This part insulates and locates two 100 A, 600 V poles in an earthed metal housing; we need 100,000 a year. Datum: its underside, on the housing's flat shelf, at mid-length. The poles mirror each other about y = 0. Each has:
- a copper strap, 11 x 4 widening to 13, from y 9 to 45, underside 19 up;
- a steel wire terminal at y 18, 12.5 along y and 18 across, feet 13 up, tightened to 5 N m;
- a spring jaw on the strap at y 36.5, 13.4 across and 19 along;
- a 9 mm bush rising to the strap under the jaw, with 3.15 of shank over a 13 mm flange, and a live screw head below, down to 9.75.

Earthed M4 screws with heads 8 mm across and 3.1 high hold it at x -2, y ±54, heads seated 10.5 up. The housing's round wall is centred on x -36.5, y 0, with a radius of 76.3 at the shelf and a 4 mm fillet at its foot. Keep 9.5 through air and 12.7 over surfaces. Leave a place for a small contact at mid-length.

Compression-moulded phenolic stays stiff when the poles run warm, and every recess here opens straight up or down, so the mould needs no slides.

The strap and jaw lie in a 13.7 mm slot that stops them turning. The terminal drops into a bay 14 mm long, and its 5 N m reaches the slot through the strap. Under each jaw a pocket from below leaves a 3 mm web. The bush's 3.15 shank passes through it and bears on the strap, so the phenolic is never squeezed in the contact joint.

The earthed screws sit in deep wells with collars up to 28 mm. From the collar's top down to the screw head is 14.4 mm, already more than the 12.7 required. From the terminal's edge over the bay floor and down the side to the shelf is about 14.9.

A pad at mid-length has a 5 mm hole for the extra contact, but as drawn the place misses the brief: the straps end 9 mm from the hole's middle, so only 5 mm from the edge of an 8 mm contact, and 9.5 is required. Earthed, neutral or another phase, the contact is too near both poles; joined to one pole, it is too near the other. Before any is fitted, a phenolic wall must rise on each side of it, from y 5 to 8.5, across the block's full width and up to 45 mm. The terminal's top is at 39.7, so from the contact over the wall to the terminal is then about 11.5 mm through air, and round the wall's ends about 14.

The model, in CadQuery:

```python
"""Block. Its cut corners, at +x, face the housing's round wall."""

import cadquery as cq

BLADE_PITCH = 73
BLADE_W = 19
BLOCK_W, BLOCK_L, BLOCK_H, BLOCK_CORNER, BLOCK_END_R, BLOCK_EDGE_R, BLOCK_DRAFT = 23.2, 126, 24.5, 8.5, 8, 0.5, 1
WELL_X, WELL_Y, WELL_D, WELL_SEAT, COLLAR_D, COLLAR_TOP = -2, 54, 10.6, 10.5, 13.4, 28
BAY_L, RELIEF_L, MIDDLE_L, SPARE_D = 14, 13, 15, 5
EJECTOR_PITCH, EJECTOR_D, EJECTOR_DEPTH = 18, 2.8, 0.2
STRAP_SEAT, BAY_FLOOR, BLOCK_WALL, PLAY = 19, 12.5, 3, 0.3
POCKET_W, POCKET_R, POCKET_FILLET, BAY_POCKET_L, MIDDLE_POCKET_L = 16.6, 2, 1.5, 14, 11
JAW_W = 13.4
BUSH_D = 9
TERMINAL_Y = 18
BRIDGE_L = 12.5
STRAP_W = 11
LUG_L = 2.7
STRAP_T = 4
BLOCK_SCREW = (4, 0.7, 16)
CLEARANCE = 0.5
JAW_AT = BLADE_PITCH / 2
DECK = STRAP_SEAT + STRAP_T
STRAP_TIP = TERMINAL_Y - BRIDGE_L / 2 - LUG_L


def block_pockets():
    # cored from below; the outer two keep the live jaw screws 9.7 above the housing's shelf
    pockets = cq.Workplane("XY")
    for at, length, top in ((0, MIDDLE_POCKET_L, DECK), (TERMINAL_Y, BAY_POCKET_L, BAY_FLOOR), (JAW_AT, POCKET_W, STRAP_SEAT)):
        profile = cq.Sketch().push({(0, at), (0, -at)}).rect(POCKET_W, length).reset().vertices().fillet(POCKET_R)
        pockets = pockets.union(
            cq.Workplane("XY")
            .placeSketch(profile)
            .extrude(top - BLOCK_WALL, taper=BLOCK_DRAFT)
            .faces(">Z")
            .edges()
            .fillet(POCKET_FILLET)
        )
    return pockets


x, y, across = BLOCK_W / 2, BLOCK_L / 2, 2 * BLOCK_W
wells = [(WELL_X, WELL_Y), (WELL_X, -WELL_Y)]
recesses = [  # width, from y, to y, floor
    (across, -MIDDLE_L / 2, MIDDLE_L / 2, DECK),  # pad for the extra contact, a small one on an M4 screw
    (across, JAW_AT - RELIEF_L / 2, JAW_AT + RELIEF_L / 2, DECK),
    (JAW_W + PLAY, TERMINAL_Y, JAW_AT + BLADE_W / 2 + PLAY, STRAP_SEAT),  # keeps strap and jaw from turning
    (across, TERMINAL_Y - BAY_L / 2, TERMINAL_Y + BAY_L / 2, BAY_FLOOR),  # bay for the wire terminal
    (STRAP_W + 2 * PLAY, STRAP_TIP - PLAY, TERMINAL_Y, BAY_FLOOR),
]
holes = [  # places, diameter, top, bottom
    (wells, WELL_D, COLLAR_TOP, WELL_SEAT),
    (wells, BLOCK_SCREW[0] + 2 * CLEARANCE, WELL_SEAT, 0),
    ([(0, 0)], SPARE_D, DECK, DECK - BLOCK_WALL),
    ([(0, JAW_AT), (0, -JAW_AT)], BUSH_D + 2 * PLAY, STRAP_SEAT, STRAP_SEAT - BLOCK_WALL),
]

outline = (
    cq.Sketch()
    .polygon([(-x, -y), (0, -y), (x, BLOCK_CORNER - y), (x, y - BLOCK_CORNER), (0, y), (-x, y), (-x, -y)])
    .vertices("not >X")
    .fillet(BLOCK_END_R)
    .reset()
    .vertices(">X")
    .fillet(BLOCK_END_R / 2)
)
block = (
    cq.Workplane("XY")
    .placeSketch(outline)
    .extrude(BLOCK_H, taper=BLOCK_DRAFT)
    .faces(">Z")
    .edges()
    .fillet(BLOCK_EDGE_R)
)
for width, start, end, floor in recesses:
    block = block.cut(
        cq.Workplane("XY", origin=(0, 0, BLOCK_H))
        .pushPoints({(0, side * (start + end) / 2) for side in (1, -1)})
        .rect(width, end - start)
        .extrude(floor - BLOCK_H, taper=BLOCK_DRAFT)
    )
block = block.cut(block_pockets())

collars = (  # collars shield the earthed screws
    cq.Workplane("XY", origin=(0, 0, BLOCK_H - BLOCK_EDGE_R))
    .pushPoints(wells)
    .circle(COLLAR_D / 2)
    .extrude(COLLAR_TOP - BLOCK_H + BLOCK_EDGE_R, taper=BLOCK_DRAFT)
)
# the only full circles so far are the collars' rims and feet
block = block.union(collars).edges("%CIRCLE").filter(lambda edge: edge.IsClosed()).fillet(BLOCK_EDGE_R)

ejectors = [  # ejector pins' seats round each jaw
    (i * EJECTOR_PITCH / 2, at + j * EJECTOR_PITCH / 2) for at in (JAW_AT, -JAW_AT) for i in (1, -1) for j in (1, -1)
]
block = block.cut(
    cq.Workplane("XY", origin=(0, 0, BLOCK_H)).pushPoints(ejectors).circle(EJECTOR_D / 2).extrude(-EJECTOR_DEPTH)
)
for places, d, top, bottom in holes:
    block = block.cut(
        cq.Workplane("XY", origin=(0, 0, top))
        .pushPoints(places)
        .circle(d / 2)
        .extrude(bottom - top, taper=BLOCK_DRAFT)
    )

result = block
```
